Above a robot's rear wheels, the electrical parts need a common base; two are needed a year. Take x rearward from the axle and y from the centre line. It rests 160 mm above the floor on two upright plates, with M4 threads at x = −9 and 41, y = ±168. The wheels' tops are at 140 mm, and walls stand at x = −78 and 72. Two 15 mm square posts for the lid stand on it at x = −38, y = ±178. It carries, on M4 screws in pairs along x: two contactors (26 mm apart) at (−42, −142) and (−42, −88), a relay (58) at (28, −90), a fuse block (42) at (26, −140) and a regulator (76) at (−12, 122). Two circuit boards at (26, −20) and (26, 60) have three M2.5 screws each on a 42 mm circle. Four cable clamps stand at x = −12, y = −37, −20, 28 and 46. About twelve cables rise near the middle.

The parts are light, so threads and handling set the thickness, not strength. A 4 mm 6061 plate gives the boards' M2.5 screws nearly nine turns of thread, tapped straight into it. Everything else is screwed through 4.5 mm holes from above or below.

The plate is laser-cut, 139 × 374 mm. It reaches 187 mm to each side, past the upright plates, so that both lid posts stand fully on it. It clears the wheels by 20 mm.

The cables rise through a window of 40 × 100 mm, just ahead of the clamps. Its 10 mm corners let a rubber edge strip follow the outline. The outer corners have a 4 mm radius.

CAD program (CadQuery, mm):

```python
"""Shelf. Here x runs rearward from a datum 274 mm ahead of the axle, y from the centre line and z up from the floor."""

import math
import cadquery as cq

M4_CLEAR = 4.5
BOARD_PCD = 42
PLATE_T = 8
BAY_REAR_X = 188
TAIL_X = 346
MOTOR_PLATE_Y = 168
SHELF_Z, SHELF_T, SHELF_HALF, SHELF_WINDOW, WINDOW_R = 160, 4, 187, ((214, 254), (-44, 56)), 10
POST_X = 236
POST_Y = 178


def polar(radius, angle):
    return radius * math.cos(math.radians(angle)), radius * math.sin(math.radians(angle))


def ring(pcd, count, start=0):
    return [polar(pcd / 2, start + 360 * k / count) for k in range(count)]


def grid(firsts, seconds):
    return [(a, b) for a in firsts for b in seconds]


def pair(offset):
    return -offset, offset


SHELF_SCREW_X = (265, 315)
SHELF_SCREWS = grid(SHELF_SCREW_X, pair(MOTOR_PLATE_Y))
POST_SCREWS = grid([POST_X], pair(POST_Y))
# length, seats
SHELF_UNITS = {
    "Contactor": (44, [(232, -142), (232, -88)]),
    "Safety relay": (76, [(302, -90)]),
    "Fuse block": (60, [(300, -140)]),
    "Shunt regulator": (94, [(262, 122)]),
}
GRIP_X = 262
GRIP_Y = (-37, -20, 28, 46)
GRIP_SCREWS = grid([GRIP_X], GRIP_Y)
SHELF_BOARDS = [(300, -20), (300, 60)]


def unit_screws(name):
    """The spots of the screws that come through the shelf into a bought box."""
    length, seats = SHELF_UNITS[name]
    return [(x + dx, y) for x, y in seats for dx in pair(length / 2 - 9)]


def window(us, vs, radius):
    """A rounded rectangle, as thick as the shelf."""
    return (
        cq.Workplane("XY", origin=(sum(us) / 2, sum(vs) / 2, SHELF_Z))
        .rect(us[1] - us[0], vs[1] - vs[0])
        .extrude(SHELF_T)
        .edges("|Z")
        .fillet(radius)
    )


def holes(spots, d):
    return cq.Workplane("XY", origin=(0, 0, SHELF_Z)).pushPoints(spots).circle(d / 2).extrude(SHELF_T)


def shelf_board_spots():
    return [(x + dx, y + dy) for x, y in SHELF_BOARDS for dx, dy in ring(BOARD_PCD, 3, 60)]


clear_spots = SHELF_SCREWS + POST_SCREWS + GRIP_SCREWS + [spot for name in SHELF_UNITS for spot in unit_screws(name)]

plate = (
    window((BAY_REAR_X + PLATE_T + 6, TAIL_X - 5), pair(SHELF_HALF), 4)
    .cut(window(*SHELF_WINDOW, WINDOW_R))
    .cut(holes(clear_spots, M4_CLEAR))
    .cut(holes(shelf_board_spots(), 2.5))
)

result = plate
```
